A drone's motor pod carries a white lamp in its nose, and this window closes the opening in front of it. Datum: the nose's foremost point for depth, the opening's centre for height.

- The nose's face is curved in plan, with a radius of 80 mm, and leans back by 0.3 mm toward its foot.
- Seat in that face: 34 × 10.4 mm, corners R1.5, 1.2 mm deep along the curve, centred 1.3 mm below the datum.
- Opening through the seat: 29 × 4.4 mm, corners R1.2, running back to 4.3 mm behind the face.
- Both are measured 2 mm ahead of the nose, and taper inward by 1° a side toward the back.
- White LEDs sit on a board whose front is 10 mm behind the face.
- It must pass their light, sit flush, and keep out water jets, dust and crop chemicals.
- 6,000 a year.

The window has to be clear, tough and watertight, so it is moulded in polycarbonate and bonded into its seat.

It has two steps. A curved plate, 1.2 mm thick, fills the seat and continues the nose's 80 mm radius, so it stands proud by less than 0.3 mm at its foot, before adhesive. The plate is as thick as the seat is deep, so the film of adhesive behind it adds its own thickness: with 0.1 mm, the foot stands proud by just under 0.4 mm. That isn't flush: the plate's front must be set back by the film's thickness and lean with the nose, which leaves the plate just over 0.8 mm thick at its foot. Behind it a plug enters the opening and locates the lens while the adhesive sets. The plug ends 3 mm behind the face, inside the 4.3 mm wall and clear of the lamp board by 7 mm in the middle and, as the plug's back is curved, by 6 mm at the board's ends.

All sides are 0.1 mm smaller than the seat, which leaves room for adhesive. They have the seat's own 1° taper, which also serves as mould draft with the pull along the light's direction. The plate overlaps the opening all round, and that overlap is the bonding land.

Some crop chemicals can craze polycarbonate, so samples should be soaked in the ones that users spray.

The part in CadQuery (millimetres):

```python
"""Lens. X runs forward out of the nose and Z up; the nose's foremost point is at x = 46, the opening's centre at z = -4.7."""

import math

import cadquery as cq

NOSE_X = 46
NOSE_R = 80
LENS_W, LENS_H, LENS_Z = 34, 10.4, -6
LENS_T, WINDOW_W, WINDOW_H, WINDOW_Z = 1.2, 29, 4.4, -4.7
BAY_FRONT = 41.7


def pins(places, d, z0, z1):
    """Round bodies from z0, where they are d across, to z1."""
    return cq.Workplane("XY", origin=(0, 0, z0)).pushPoints(places).circle(d / 2).extrude(z1 - z0)


def rounded_rect(w, h, corner):
    return cq.Sketch().rect(w, h).vertices().fillet(corner)


def lens_body(play, front):
    """The lens with its plug, smaller by play on every side, out to x = front at its middle. With no play it is the room to be cut in the nose, right through the wall."""
    length = 10
    draft = length * math.tan(math.radians(1))
    parts = []
    for w, h, z, corner, back in (
        (LENS_W, LENS_H, LENS_Z, 1.5, NOSE_X - LENS_T),
        (WINDOW_W, WINDOW_H, WINDOW_Z, 1.2, NOSE_X - 3 if play else BAY_FRONT - 1),
    ):
        w, h = w - 2 * play, h - 2 * play
        large = rounded_rect(w, h, corner)
        small = rounded_rect(w - 2 * draft, h - 2 * draft, corner - draft)
        parts.append(
            cq.Workplane("YZ", origin=(NOSE_X + 2, 0, z))
            .placeSketch(small.moved(cq.Location((0, 0, -length))), large)
            .loft(ruled=True)
            .cut(pins([(NOSE_X - NOSE_R, 0)], 2 * (NOSE_R - NOSE_X + back), -20, 20))
        )
    lens, plug = parts
    return lens.union(plug).intersect(
        pins([(NOSE_X - NOSE_R, 0)], 2 * (NOSE_R - NOSE_X + front), -20, 20)
    )


result = lens_body(0.1, NOSE_X)
```
